Wanted: the finger of a two-finger robot hand, which presses a rubber pad against kitchen objects. Four a year, for indoor use.

Datum: z = 0 is the top of the sliding foot that carries it; y = 0 is the gripping face; the finger is centred on x = 0.

1. Foot: flat from y = 9 to 24. M3 screws rise 4.4 mm above it at y = 12.5 and 20.
2. Pad: 18 x 18 x 3 mm, its back at y = 3, its centre at z = 44.7, with an M2 insert there.
3. A fixed steel strip, 14.2 mm wide, closes the hand's slot. It lies along Y at z = 5.5 to 6.5, and the finger must slide past it.
4. The slot in the housing is 18.8 mm wide. Below z = 5.5 the finger has from y = 8.6 to 24.4.
5. The tip with its pad must enter a 14 mm gap.
6. Grip: 70 N, at times 140 N, at the pad.

The strip cannot move and the slot leaves no way round it, so the finger is pierced: a 15 x 3 mm tunnel lets the strip run through, with about 0.3 mm at each edge and 1 mm above and below.

That tunnel is the weakest section. Only two walls 1.5 mm thick and 15 mm deep remain. At 140 N the bending there is 5.4 N m, which gives 48 MPa. 6061-T6 carries that easily, while a plastic finger would flex. The profile is milled from plate on both sides, and tumbling breaks the edges that people and objects touch.

The width is 18 mm, to match the pad and leave 0.4 mm a side in the slot. The root is 15 mm deep. Above the housing the finger tapers to a tip 8 mm thick, or 11 mm with its pad and 13 mm over the head of the pad's screw. Fillets of 7 mm ease the bends. The M3 threads are 4.5 mm long and end in the tunnel. A 2.4 mm hole through the tip takes the pad's screw.

CAD program (CadQuery, mm):

```python
"""Finger. It lies on its side: X is the brief's y, Y is the brief's z plus 58.3, and Z is the brief's x."""

import cadquery as cq

FINGER_ROOT = 58.3
FINGER_SCREWS = (12.5, 20)
FINGER_FRONT, FINGER_BACK, FINGER_TIP, FINGER_W, PAD_T = 9, 24, 112, 18, 3
BRIDGE_TOP = 63.8  # the steel strip lies on its top
SLOT_COVER = (14.2, 1)
FINGER_TUNNEL = (15, 3)
M2_CLEARANCE, M3_TAPPED = 2.4, 3
TUNNEL_AT = BRIDGE_TOP + SLOT_COVER[1] / 2
PAD_AT = FINGER_TIP - FINGER_W / 2

# the plan, with its bends rounded
finger = (
    cq.Workplane("XY")
    .workplane(offset=-FINGER_W / 2)
    .polyline([
        (FINGER_FRONT, FINGER_ROOT), (FINGER_BACK, FINGER_ROOT), (FINGER_BACK, 76), (11, 94),
        (11, FINGER_TIP), (PAD_T, FINGER_TIP), (PAD_T, 86), (FINGER_FRONT, 74),
    ])
    .close()
    .extrude(FINGER_W)
    .edges("|Z")
    .edges("not (<Y or >Y)")
    .fillet(7)
)

# the tunnel
finger = (
    finger.copyWorkplane(cq.Workplane("YZ", origin=(0, TUNNEL_AT, 0)))
    .slot2D(*FINGER_TUNNEL, angle=90)
    .cutBlind(FINGER_BACK)
)

# tapped holes from the root into the tunnel
finger = (
    finger.copyWorkplane(cq.Workplane("XZ", origin=(0, FINGER_ROOT, 0)))
    .pushPoints([(x, 0) for x in FINGER_SCREWS])
    .hole(M3_TAPPED, TUNNEL_AT - FINGER_ROOT)
)

# clearance hole for the pad's screw
finger = (
    finger.copyWorkplane(cq.Workplane("YZ", origin=(11, PAD_AT, 0)))
    .hole(M2_CLEARANCE, 11)
)

result = finger
```
